A walking exoskeleton holds its wearer's trunk with a chest belt. On each side, this part joins the belt to an upright plate that rises from the hip.
- Upright plate: 4 mm thick, 40 mm wide, flat over its top 58 mm. It has six countersunk holes for M4 screws, in two rows 25 mm apart, at 8, 28 and 48 mm from its top end.
- Belt: webbing 50 mm wide and 1.5 mm thick, running fore and aft. It goes round the part's rear edge and out past its front edge, and must clear the upright plate.
- A foam pad of 68 x 60 mm is bonded to the side that faces the wearer, beside the belt.
- The belt's height must be adjustable in 20 mm steps, over 40 mm or more.
- Belt pull: 330 N.
- The same part is to fit left and right. 80 a year.

The belt needs two slots, and they have to lie outside the 40 mm upright plate. I set them 23 mm either side of the middle, each 56 x 5 mm for the 50 mm webbing, so their inner walls clear the plate by 0.5 mm. With a 60 mm wide part, that leaves a bar 4.5 mm wide at each edge. At 330 N the rear bar bends as a short beam: 330 x 51 / 12 / 18.7 mm3 = 75 MPa. The belt comes out through the front slot and folds back over the front bar toward the chest, so it loads that bar with up to twice the pull, across the 6 mm thickness: 660 x 51 / 12 / 24.8 mm3 = 113 MPa. 6061-T6 yields at about 240 MPa, so it is enough at 6 mm thickness.

The length is 130 mm, room for the pad beside the belt. Six pairs of M4 threads at 20 mm pitch take the plate's three pairs of screws in four positions, a range of 60 mm. The part is the same front and rear, so it fits both sides. A second pair of slots at the other end lets it be fitted either end up. It is milled from plate, with outline, slots, threads and a shallow groove cut from one side. Sharp edges would chafe the belt through where it bends round them, so the slots and the outline have a radius of 1 mm on both faces; that takes a second clamping, and under a tenth of the bars' strength, which the sums above count.

The model, in CadQuery:

```python
"""Chest extension, from its middle. x runs up along the upright plate and y fore and aft; the grooved face, z = 0, lies on that plate."""

import cadquery as cq

STEP = 10  # half the pitch of the adjusting holes
BAR_H = 60
BELT_SLOT = 56
EXT_ROW = 12.5
EXT_L = 130
EXT_T = 6
EXT_SLOT_X = 23
EXT_SLOT_Y = 32
EXT_SLOT_W = 5
EDGE_R = 1  # the belt bends round these edges

plate = (
    cq.Workplane("XY")
    .box(EXT_L, BAR_H, EXT_T, centered=(True, True, False))
    .edges("|Z")
    .fillet(5)
    .faces(">Z")
    .workplane()
    .rarray(2 * EXT_SLOT_Y, 2 * EXT_SLOT_X, 2, 2)
    .slot2D(BELT_SLOT, EXT_SLOT_W)
    .cutThruAll()
    .faces("<Z or >Z")
    .edges()
    .fillet(EDGE_R)  # slots and outline, not the threads
    .faces(">Z")
    .workplane()
    .rarray(2 * STEP, 2 * EXT_ROW, 6, 2)
    .hole(4)  # M4
    .faces("<Z")
    .workplane()
    .slot2D(EXT_L - 8, 14)
    .cutBlind(-2)
)

result = plate
```
